Design the blade of a small centrifugal fan wheel that drives the air jets of a cleanroom air shower.

- Each wheel has 36 blades, evenly spaced, between a disc on the motor's side and a ring on the inlet's side. Both are 1.2 mm steel, 184 mm across, and 80 mm apart over their outer faces.
- Slots in disc and ring will be cut to suit the blade. They need at least 1.5 mm of metal left at the rim.
- The ring's eye is 145 mm across, and the blade must stay outside it.
- The wheel turns at 2770 rpm, in one direction only.
- It should deliver about 750 Pa in air of 1.2 kg/m³.
- The wheel is assembled by welding, then plated and balanced as a unit.
- Room air that has passed a G4 prefilter, 10 to 35 °C.
- Two wheels per booth and 300 booths make 21,600 blades a year.

Speed and diameter are given, so the blade's curve has to find the pressure. At a radius of 90 mm the tips run at 26 m/s. Blades ending radially would give 1.2 x 26² = 810 Pa at best, before losses, which is too little for 750 Pa. These curve forward: they start radially and leave leaning about 68° into the rotation.

The section is one arc of 14 mm inside radius through 75°. With its inner edge at a radius of 75 mm, it clears the eye by 2.5 mm and ends 2 mm inside the rim.

The blade is 0.8 mm DC01, which welds and plates well. It weighs 9.5 g and pulls outward with 0.0095 x 290² x 0.083 = 66 N. Both ends are held, and the arc's 3 mm of depth stiffens the thin sheet.

At 21,600 a year a forming die pays. Strip 80 mm wide is sheared every 18.9 mm and curved. The blade's ends then lie flush with disc and ring, where they are welded.

The model, in OpenSCAD:

```openscad
// Wheel blade.

$fn = 192;

WHEEL_W = 80;
BLADE_R = 14;
BLADE_ARC = 75;
BLADE_T = 0.8;

// A forward-curved blade: it leaves its root, the origin, along +x and curls toward +y.
module blade() {
    mean = BLADE_R + BLADE_T / 2;
    translate([0, mean, 0])
        rotate([0, 0, -90])
            rotate_extrude(angle = BLADE_ARC)
                translate([BLADE_R, 0])
                    square([BLADE_T, WHEEL_W]);
}

blade();
```
